- Finishes the mouth of a fixed wing panel, out of which a second panel slides. It guides that panel, keeps dirt out and holds its latch.
- Datum: joint plane (outboard positive), leading edge, chord plane.
- Fixed panel: chord 222, thickness 38.5, with an 8 mm deep cable bead below. It ends at -2. An aluminium frame round it, 2.6 mm high, ends at -3.7.
- Sliding panel, drawn out: from 4 to 210 aft, 34 thick, camber 6.8, raised 1. It tapers outboard: slid in by 345, it lies in the mouth from 4 to 190 aft, 31 thick.
- Latch, 78 aft and 24.6 up: 12 wide. Its root's top is 4.0 above the sliding skin. Its arm pivots 2 outboard and 1.4 above the skin; its head, 2.6 high, starts 13 outboard and ends 24 outboard, where it is lifted.
- A finger may lift the latch by 9° and push on with 8 N; it must go no further.
- Outdoors. 200 a year, and 200 mirrored.

A closed ring with two different inner outlines and a finger on top would need a complex mould. Sintered PA12 makes it directly, printed with the chord upright.

The ring is 3.6 mm wide. Its inner part fits over the fixed skin with 0.1 mm for glue, and its outside lies flush with the frame. The outer 1.8 mm is a lip that follows the sliding panel at 0.6 mm while that is drawn out. Because the lip ignores the bead, it also closes the bead's end.

Stowed, the tapered panel leaves the mouth open by 21 mm behind it, about 2 mm below and up to 5 mm above, and the ring alone would let dirt in. No rigid lip can follow the taper, so a fabric hood goes over the stowed wing's end, drawn tight round the ring by a cord. The stowed panels stand 75 mm out of the mouth, and the way over their latches is nearly 90 mm, so the hood is 100 mm deep. Its hem is lined with soft foam, 10 mm thick, which fills the hollows of up to 5 mm that the cord spans beside the bridge and the bead.

A bridge, 16.3 mm wide and 5 mm thick, spans the latch. Its roof is 4.1 mm above the skin, so the latch's root is bonded under it.

From the bridge a finger reaches 17 mm outboard, and its underside is sloped to meet the latch's head at 9°. It tapers from 5 to 3 mm. The latch is lifted at its end, 22 mm from its pivot, and stopped 15 mm from it, so 8 N there presses on the finger's end with 8 × 22 / 15 = 11.7 N. The root sees 11.7 × 17 / 50 = 4 MPa, well within PA12.

Stiffness sets its thickness, not strength. A finger of 2.6 to 1.2 mm would bear the load at 15 MPa, but at PA12's 1700 MPa its end would give 0.9 mm, and the latch would go on to about 12°. This one gives 0.1 mm, less than half a degree.

The part in CadQuery (millimetres):

```python
"""Inner band left. The collar round a panel's mouth, with the lip that guides the next panel and a bridge over the latch's root. x = 0 at the joint."""

import math
import cadquery as cq

GLUE = 0.1  # bond line
BOND = 0.3
ROOT_X, INNER_JOINT, OUTER_JOINT = 56, 440, 818
BAND_LIP = 2
BAND_LAP = 4
BAND_GAP = 0.6
MIDDLE_TRAVEL = 345
CENTRE_BOSS = 8
BUSH_FLANGE = 2
MIDDLE_X = CENTRE_BOSS + BUSH_FLANGE + MIDDLE_TRAVEL  # hidden root of the middle panel
INNER = [(ROOT_X, 0, 234, 43, 8.2, 0), (INNER_JOINT - BAND_LIP, 0, 222, 38.5, 7.6, 0)]
MIDDLE = [(MIDDLE_X + 2, 4, 210, 34, 6.8, 1), (INNER_JOINT + 2, 4, 210, 34, 6.8, 1), (OUTER_JOINT - BAND_LIP, 4, 188, 31, 6.3, 1)]
END_FRAME_T = 2.28
END_FRAME_WEB = 2.6
EDGE = 1.5  # half the trailing edge's thickness
DUCT_Y, DUCT_W, DUCT_DEPTH = 125, 72, 8  # cable bead in the inner panel's lower skin
LATCH_Y = 78
LATCH_W = 12
LATCH_STEP, LATCH_ROOT, LATCH_ARM, LATCH_HEAD = 2.4, 1.6, (0.6, 2.2), (13, 2.6)  # under the root and its thickness; under and over the arm; start and top of the head
LATCH_PEG_X = 18.5
LATCH_LIFT = 9
LATCH_PIVOT, GUARD_X, GUARD_T = (2, sum(LATCH_ARM) / 2), 17, (5, 3)  # the band's finger over the arm: its reach, and its thickness at root and tip
LATCH_ROOF = LATCH_STEP + LATCH_ROOT + GLUE
SIDES = (1, -1)  # upper, lower


def station(panel, x):
    """The panel's section at x."""
    a, b = next(((a, b) for a, b in zip(panel, panel[1:]) if x <= b[0]), panel[-2:])
    return tuple(u + (v - u) * (x - a[0]) / (b[0] - a[0]) for u, v in zip(a, b))


def on_foil(section, share, side, duct=0):
    """The point (y, z) at that share of the chord: side 1 above, -1 below. NACA four-digit thickness."""
    _, nose, tail, thick, camber, lift = section
    half = 5 * thick * (0.2969 * share**0.5 - 0.126 * share - 0.3516 * share**2 + 0.2843 * share**3 - 0.1036 * share**4) + EDGE * share**2
    y = nose + (tail - nose) * share
    bead = duct * math.cos(math.pi * min(abs(y - DUCT_Y) / DUCT_W, 0.5)) ** 2 * (side < 0)
    return cq.Vector(y, lift + camber * share * (1 - share) * (5.2 - 2.6 * share) + side * half - bead)


def foil_z(section, y, side):
    return on_foil(section, (y - section[1]) / (section[2] - section[1]), side).y


def flank(section, side, outset, duct=0, count=28):
    """Points (y, z) from the nose aft along one side, set out from the skin."""
    _, nose, tail, _, _, lift = section
    spot = lambda u: on_foil(section, 1 - math.cos(u * math.pi / 2), side, duct)
    points = [cq.Vector(nose - outset, lift)]
    for k in range(1, count + 1):
        way = (spot(k / count) - spot(k / count - 1e-4)).normalized()
        points.append(spot(k / count) + cq.Vector(-way.y, way.x) * (side * outset))
    points[-1] = cq.Vector(tail + outset, points[-1].y)
    return points


def foil(section, x, outset, duct=0):
    """The whole section as a closed outline at x."""
    upper, lower = (flank(section, side, outset, duct) for side in SIDES)
    points = upper[::-1] + lower[1:]
    return cq.Workplane("YZ", origin=(x, 0, 0)).spline(points, parameters=list(range(len(points)))).close()


def latch_place(x, nested):
    """At a joint's station x, on the sliding panel's upper skin and square to it."""
    front, middle, back = (foil_z(station(nested, x + LATCH_PEG_X), LATCH_Y + s * LATCH_W / 2, 1) for s in (-1, 0, 1))
    return cq.Location((0, LATCH_Y, round(middle, 2)), (1, 0, 0), round(math.degrees(math.atan2(back - front, LATCH_W)), 1))


start = END_FRAME_T + GLUE - BAND_LIP - BAND_LAP
wall = END_FRAME_WEB + GLUE  # flush with the end frame
mouth, latch = station(INNER, INNER[-1][0] - BAND_LAP - 2), latch_place(INNER[-1][0] + BAND_LIP, MIDDLE)
lift, top = math.radians(LATCH_LIFT), LATCH_ROOF + GUARD_T[0]
stop = lambda x: LATCH_PIVOT[1] + (x - LATCH_PIVOT[0]) * math.tan(lift) + (LATCH_HEAD[1] - LATCH_PIVOT[1]) / math.cos(lift)

bridge = cq.Workplane(cq.Plane(latch * cq.Location((start / 2, 0, top - 5)))).box(
    -start, LATCH_W + BOND + 4, 5, centered=(True, True, False)
)
# the lifted latch stops on this finger
finger = (
    cq.Workplane(cq.Plane(latch * cq.Location((0, 0, 0), (1, 0, 0), 90)))
    .polyline([
        (0, top),
        (0, LATCH_ROOF),
        (LATCH_HEAD[0], stop(LATCH_HEAD[0])),
        (GUARD_X, stop(GUARD_X)),
        (GUARD_X, stop(GUARD_X) + GUARD_T[1]),
    ])
    .close()
    .extrude(LATCH_W / 2, both=True)
)
latch_slot = cq.Workplane(cq.Plane(latch * cq.Location((0, 0, LATCH_ROOF - 6)))).box(
    20, LATCH_W + BOND, 6, centered=(True, True, False)
)

band = (
    foil(mouth, start, GLUE + wall, DUCT_DEPTH)
    .extrude(-start)
    .union(bridge)
    .union(finger)
    .cut(foil(mouth, 2 * GLUE - BAND_LIP, GLUE, DUCT_DEPTH).extrude(-10))
    .cut(foil(MIDDLE[0], 1, BAND_GAP).extrude(-10))  # the lip fits the panel drawn out; stowed, a fabric hood closes the mouth
    .cut(latch_slot)
)

result = band
```
